This part closes the top of a three-pole switch. Datum: the seat on top of the base's barriers, with x measured from the crossbar's axis.

- Four barriers, at 25 and 73 mm either side of the centre line.
- The 12 mm crossbar lies 34.5 mm below the seat, in bearings open at the top. The slots above them widen from 12.5 to about 14 mm. It must not lift; the contacts push it up with 10 N each.
- Three moving contact arms, on the centre line and 50 mm to each side, fly up as the switch opens. At x = 24 they come to rest about 14 mm below the seat and must not overshoot far.
- Arc chambers between x = 39 and x = 64 must be held down.
- Screw pilots in the two inner barriers at x = 24.
- The barriers step up at x = 69.
- Insulating, arc-resistant; 3,000 a year.

Arcs burn just below, so the lid is compression moulded in glass polyester, which does not melt. Everything on it points one way and tapers, so the mould needs no side cores.

The panel is 77 x 150 x 3 mm. It spans all four barriers, covers the arc chambers and stops 1 mm short of the step.

Four tongues reach down 28.25 mm into the bearing slots and end 0.25 mm above the crossbar. They close the bearings without a separate cap. They taper from 13 to 12 mm, following the slots.

Over each pole a pad of 4 x 10 mm hangs 13 mm down. The resting arm stays just over 1 mm clear of it, so the pad catches the overshoot and carries no load afterwards.

Two 4.5 mm holes take the screws into the inner barriers, in line with the pads.

CAD program (CadQuery, mm):

```python
"""Switch lid. Its tongues shut the crossbar's bearings; its pads stop the arms as they fly open.

The solid's z = 0 is the seat, and the crossbar's axis is at x = 26, so x here is 26 more than in the brief.
DECK, LID_Z, BAR_Z and ARM_STOP_Z are heights above a level 112 below the seat.
"""

import cadquery as cq

M4_CLEAR = 4.5
PITCH = 50
POLES = (-PITCH, 0, PITCH)
DECK = 56
WALL_H = 56
LID_T = 3
WALLS = (-73, -PITCH / 2, PITCH / 2, 73)
LID_Z = DECK + WALL_H
LID_SCREW_X = 50
BAR_X = 26
BAR_Z = 77.5
BAR_D = 12
ARM_STOP_Z = 99

lid = (
    cq.Workplane("XY", origin=(55.5, 0, 0))
    .placeSketch(cq.Sketch().rect(77, 150).vertices().fillet(2))
    .extrude(LID_T, taper=2)
)
tongues = (
    cq.Workplane("XY")
    .pushPoints([(BAR_X, y) for y in WALLS])
    .rect(BAR_D + 1, 3.4)
    .extrude(BAR_Z + BAR_D / 2 + 0.25 - LID_Z, taper=1)
)
pads = (
    cq.Workplane("XY")
    .pushPoints([(LID_SCREW_X, y) for y in POLES])
    .rect(4, 10)
    .extrude(ARM_STOP_Z - LID_Z, taper=1)
)

result = (
    lid.union(tongues)
    .union(pads)
    .faces(">Z")
    .workplane(origin=(0, 0, 0))
    .pushPoints([(LID_SCREW_X, y) for y in WALLS[1:3]])
    .hole(M4_CLEAR)
)
```
